- Driven side of a slip clutch in a robot's camera head: it takes the torque from a worm wheel to a shaft, and slips when someone twists the head.
- Datum: the wheel's side face. The wheel is bronze, with a 25 mm bore and a root circle of 47.6 mm. The worm passes close to its rim.
- A disc spring behind the wheel presses it against this part with 1,550 N.
- Shaft: 25 mm, with a 4 x 4 x 10 key. A circlip stops this part 12 mm from the datum.
- Encoder ring: 34 x 41 x 6 mm, glued on, between 5.5 and 11.5 mm from the datum.
- It should slip at about 6.5 N m.
- Greased and enclosed.
- Each robot has two, so 300 a year.

Steel against a greased bronze wheel makes a friction pair that slips without seizing, and steel also carries the key. The hub is turned from C45 bar and its keyway is broached.

The flange is 46 mm across, just inside the wheel's root circle, so it stays clear of the worm and still gives the largest friction radius. Over the ring from 26 to 46 mm the mean radius is 18.5 mm. With a friction coefficient of 0.12 this face carries 0.12 x 1,550 x 0.0185 = 3.4 N m; the spring's side of the wheel has to add the rest. The slip torque is therefore to be measured.

The key carries only this face's 3.4 N m, which is about 270 N at the shaft's surface; the spring's side passes its share to the shaft by friction. Even the whole 6.5 N m would put only 520 N on the key. The flange, 3 mm thick, stands out 6 mm from the body and is stressed to about 20 MPa.

The body is 34 mm in diameter to seat the encoder ring. With its flange the hub is 12 mm long, to reach the circlip.

The model, in build123d:

```python
"""Clutch hub. Keyed to the shaft, it carries the encoder ring; the disc spring presses the wheel against its flange.
z = 0 is the middle of the wheel; the datum, the wheel's side face, is at z = 5."""

from build123d import *

KEY_B = 4
KEY_T2 = 1.8
LEAD_IN = 0.5
GEAR_FACE = 10
GEAR_BORE = 25
GEAR_HUB_D = 34
GEAR_HUB_L = 12
CLUTCH_D = 46
CLUTCH_FLANGE = 3


def spun(profile):
    """Revolves an outline of (radius, height) about z."""
    with BuildSketch(Plane.XZ) as half:
        Polygon(*profile, align=None)
    revolve(half.sketch, Axis.Z)


def hub_keyway(bore):
    Box(bore / 2 + KEY_T2, KEY_B, 100, align=(Align.MIN, Align.CENTER, Align.CENTER), mode=Mode.SUBTRACT)


C = LEAD_IN
GEAR_TOP = GEAR_FACE / 2 + GEAR_HUB_L
CLUTCH_PROFILE = [
    (GEAR_BORE / 2 + C, GEAR_FACE / 2), (CLUTCH_D / 2, GEAR_FACE / 2), (CLUTCH_D / 2, GEAR_FACE / 2 + CLUTCH_FLANGE),
    (GEAR_HUB_D / 2, GEAR_FACE / 2 + CLUTCH_FLANGE), (GEAR_HUB_D / 2, GEAR_TOP - C), (GEAR_HUB_D / 2 - C, GEAR_TOP), (GEAR_BORE / 2, GEAR_TOP),
    (GEAR_BORE / 2, GEAR_FACE / 2 + C),
]

with BuildPart() as hub:
    spun(CLUTCH_PROFILE)
    hub_keyway(GEAR_BORE)

result = hub.part
```
